Two of these hold a 7.4 kg battery down in a floating robot that travels by van.

Measured from the battery's middle and the surface that the part is screwed to:
- The battery is 190 wide, and its top is at 90.
- Two foam-rubber pads lie on it under each part, 44 long and centred at ±70. They are 6 thick and should be squeezed to 4.
- M4 threads at ±112 take the screws, from above.
- An equipment tray covers everything at 118.
- A 5 g knock lifts the battery with 363 N, shared by the two parts.
- The hull is closed but may be damp. The part comes off with a hex key when the battery is changed.

Ten a year.

A hat-shaped strip does the whole job: two feet, two legs and a bridge, from one laser-cut blank with four bends. No tool has to be made for it.

The underside of the bridge is at 94, which squeezes the 6 mm pads to 4 over the battery's top at 90. The legs stand 193 mm apart inside, 1.5 mm clear of the battery on each side. At 96 the top stays well below the tray.

Each leg carries 363 / 4 = 91 N. The pad's centre is 27.5 mm from the leg, so the bridge bends with 2.5 N m. A section of 25 x 2 mm has 16.7 mm³, which gives 150 MPa against a yield of about 190 for 5052-H32. This alloy also bends without cracking and stands damp air. The feet have 4.5 mm holes at ±112 and run 8 mm beyond them.

The part in CadQuery (millimetres):

```python
"""Battery strap."""

import cadquery as cq

CLEAR = {3: 3.4, 4: 4.5, 5: 5.5, 6: 6.6}
PLATE_T = 8
FLOAT_T = 50
FLOAT_Z = -PLATE_T - FLOAT_T
WALL = 3.6
FLANGE_T = 3
BOND = 0.1
JOINT_Z = -PLATE_T - FLANGE_T
BOWL_TOP = JOINT_Z - BOND
BED_FITTED = 4
LEDGE_Z = FLOAT_Z + BED_FITTED
BOWL = [(276, BOWL_TOP - WALL), (273.5, LEDGE_Z), (252, LEDGE_Z), (205, -150)]  # wall, ledge and belly
BELLY_Z = BOWL[3][1]
FLOOR_Z = BELLY_Z + WALL
CRADLE_T = 12
CRADLE_POCKET = 5
CRADLE_TOP = FLOOR_Z + CRADLE_T
BATTERY_SIZE = (270, 190, 95)
BATTERY_Z = CRADLE_TOP - CRADLE_POCKET
BATTERY_TOP = BATTERY_Z + BATTERY_SIZE[2]
STRAP_W = 25
STRAP_T = 2
STRAP_SCREW_Y = 112
STRAP_PAD_T = 6
STRAP_PAD_SQUEEZE = 2


def hat(half_span, height, thickness, screw_x, foot):
    """The outline of a hat section that stands on z = 0; half_span and height are inside sizes."""
    x, top, end = half_span + thickness, height + thickness, screw_x + foot
    return [
        (-end, 0), (-half_span, 0), (-half_span, height), (half_span, height), (half_span, 0), (end, 0),
        (end, thickness), (x, thickness), (x, top), (-x, top), (-x, thickness), (-end, thickness),
    ]


STRAP_H = BATTERY_TOP + STRAP_PAD_T - STRAP_PAD_SQUEEZE - CRADLE_TOP

result = (
    cq.Workplane("XZ")
    .polyline(hat(BATTERY_SIZE[1] / 2 + 1.5, STRAP_H, STRAP_T, STRAP_SCREW_Y, 8))
    .close()
    .extrude(STRAP_W / 2, both=True)
    # inside of the bends, then outside
    .edges("|Y exc (<Z or >Z or <X or >X)")
    .fillet(STRAP_T)
    .edges("(|Y and (<Z or >Z)) exc (<X or >X)")
    .fillet(2 * STRAP_T)
    # screw holes in the feet
    .faces("<Z")
    .workplane(origin=(0, 0, 0))
    .pushPoints([(side * STRAP_SCREW_Y, 0) for side in (-1, 1)])
    .hole(CLEAR[4])
)
```
